An array of three underwater microphones, 0.18 kg, has to hang below the bow shelf of a vehicle, clear of foam and trapped air. Take the array's centre as datum: the shelf's underside is 82 mm above the tops of two rubber buffers, which stand 26 mm fore and aft of the datum and carry M4 studs 10 mm long pointing up, while the shelf offers two holes for M5 x 30 screws, one straight above the datum and one 54 mm aft, each reaching 15 mm below the shelf. Allow for a 20 N knock from the side at the buffers, and for salt water; one is made a year.

The shelf holes and the buffers don't line up: the upper pair sits 27 mm further aft. A flat plate on edge bridges that offset in its own outline, with no bends or joints. I rout it from 15 mm black HDPE, which doesn't corrode and is nearly weightless in water.

The foot is 70 mm long and the top 74, both 20 mm high before the sides slant across, so each thread has solid material round it. The M4 threads are 12 mm deep for the 10 mm studs. The M5 threads are 17 mm deep for 15 mm of screw.

A side knock is the worst load, because the plate is thin that way. 20 N at 82 mm is 1,640 N mm. Over half the thickness this pulls each M5 screw with about 110 N, or roughly 1 MPa in the plastic thread.

CAD program (build123d, mm):

```python
"""Hydrophone hanger, drawn lying flat: x runs aft from the array's centre, y up from the buffers' tops, z through the plate's thickness.

SHELF_Z, HYDRO_Z, HYDRO_AT, HANGER_X and HANGER_Y are places in the vehicle's own coordinates.
"""

import math
from build123d import *

DOWN = (Align.CENTER, Align.CENTER, Align.MAX)
SIDES = (-1, 1)
PITCH = {3: 0.5, 4: 0.7, 5: 0.8, 6: 1.0, 8: 1.25, 10: 1.5, 12: 1.75, 16: 2.0}


def polar(r, angle, *z):
    return (r * math.cos(math.radians(angle)), r * math.sin(math.radians(angle)), *z)


def circle_of(r, count, start=0):
    return [polar(r, start + k * 360 / count) for k in range(count)]


PLATE = 15
SHELF_Z = 153
HANGER_X, HANGER_Y = (-490, -436), -70  # two of the shelf's holes carry the hydrophones
HYDRO = (70, 56, 22)
HYDRO_AT = (-490, HANGER_Y)
HYDRO_Z = 56
HYDRO_HOLES = circle_of(26, 2)
BUFFER = (15, 15)
BUFFER_STUD = 10
HANGER_FOOT, HANGER_EDGE, HANGER_LAND, HANGER_THREAD = HYDRO_Z + BUFFER[1], 10, 20, 17


def rounded(corners, plane=Plane.XY):
    with BuildSketch(plane) as shape:
        with BuildLine():
            if any(r for x, y, r in corners):
                FilletPolyline(*[(x, y) for x, y, r in corners], radius=[r for x, y, r in corners], close=True)
            else:
                Polyline(*[(x, y) for x, y, r in corners], close=True)
        make_face()
    return shape.sketch


def raise_plate(shape, thickness, mode=Mode.ADD, z=0):
    extrude(Pos(0, 0, z) * shape, thickness, dir=(0, 0, 1), mode=mode)


def facing(at, way):
    return Plane(origin=at, z_dir=way).location


def bore(places, d, depth):
    with Locations(*places):
        Cylinder(d / 2, depth, align=DOWN, mode=Mode.SUBTRACT)


def drill_depth(d, thread):
    return thread + 2.5 * PITCH[d]


def tap(places, d, thread):
    bore(places, d, thread)
    bore(places, d - PITCH[d], drill_depth(d, thread))


HANGER_TOP = [((x - HYDRO_AT[0], SHELF_Z - HANGER_FOOT, PLATE / 2), (0, 1, 0)) for x in HANGER_X]
HANGER_FEET = [((x, 0, PLATE / 2), (0, -1, 0)) for x, y in HYDRO_HOLES]

foot, height = HYDRO[0] / 2, SHELF_Z - HANGER_FOOT
front, back = (x - HYDRO_AT[0] + s * HANGER_EDGE for x, s in zip(HANGER_X, SIDES))
with BuildPart() as hanger:
    raise_plate(rounded([(-foot, 0, 2), (foot, 0, 2), (foot, HANGER_LAND, 12), (back, height - HANGER_LAND, 12), (back, height, 2),
                         (front, height, 2), (front, height - HANGER_LAND, 12), (-foot, HANGER_LAND, 12)]), PLATE)
    tap([facing(*hole) for hole in HANGER_TOP], 5, HANGER_THREAD)
    tap([facing(*hole) for hole in HANGER_FEET], 4, BUFFER_STUD + 2)

result = hanger.part
```
